Four of these brace the column of a robot's pedestal against its floor plate, which makes 4,000 a year. Taking the corner where column and plate meet as datum, the column's flat side rises 570 mm and the plate runs 215 mm outward, while an anchor's washer, 37 mm across, may sit 140 mm out and 50 mm to one side of the brace's middle. When the robot stops hard, each brace can be pushed or pulled upright with 31 kN, centred about 100 mm from the column, and the joint should stay stiff because the tool magnifies any tilt.

A flat triangle of S235 plate, flame cut, does this with one cut outline and no bending. The foot is 200 mm long, which leaves 15 mm of floor plate for the weld round its toe. The upright edge is 470 mm, so the load enters the column over a long seam.

At 20 mm thick the foot sees 31 000 / (20 × 200) = 8 MPa. Stress is therefore no issue, and the thickness serves stiffness. It also leaves 21 mm to the anchor's washer, less the weld.

Both tips are cut blunt, 25 mm high at the toe and 22 mm wide at the top. A sharp tip would burn away in cutting and again in welding. The inner corner stays square, so the weld round the column's foot has to stop on each side of the brace.

CAD program (build123d, mm):

```python
"""Gusset."""

from build123d import *

GUSSET_T = 20
GUSSET = [(0, 0), (200, 0), (200, 25), (22, 470), (0, 470)]


def outline(corners):
    """A sketch from corners (x, y) or (x, y, radius)."""
    turn = sum(a[0] * b[1] - a[1] * b[0] for a, b in zip(corners, corners[1:] + corners[:1]))
    with BuildSketch() as sketch:
        Polygon(*[c[:2] for c in corners[::1 if turn > 0 else -1]], align=None)
        for x, y, r in (c for c in corners if len(c) == 3 and c[2]):
            fillet(sketch.vertices().sort_by_distance((x, y, 0))[0], r)
    return sketch.sketch


with BuildPart() as part:
    extrude(outline(GUSSET), GUSSET_T)

result = part.part
```
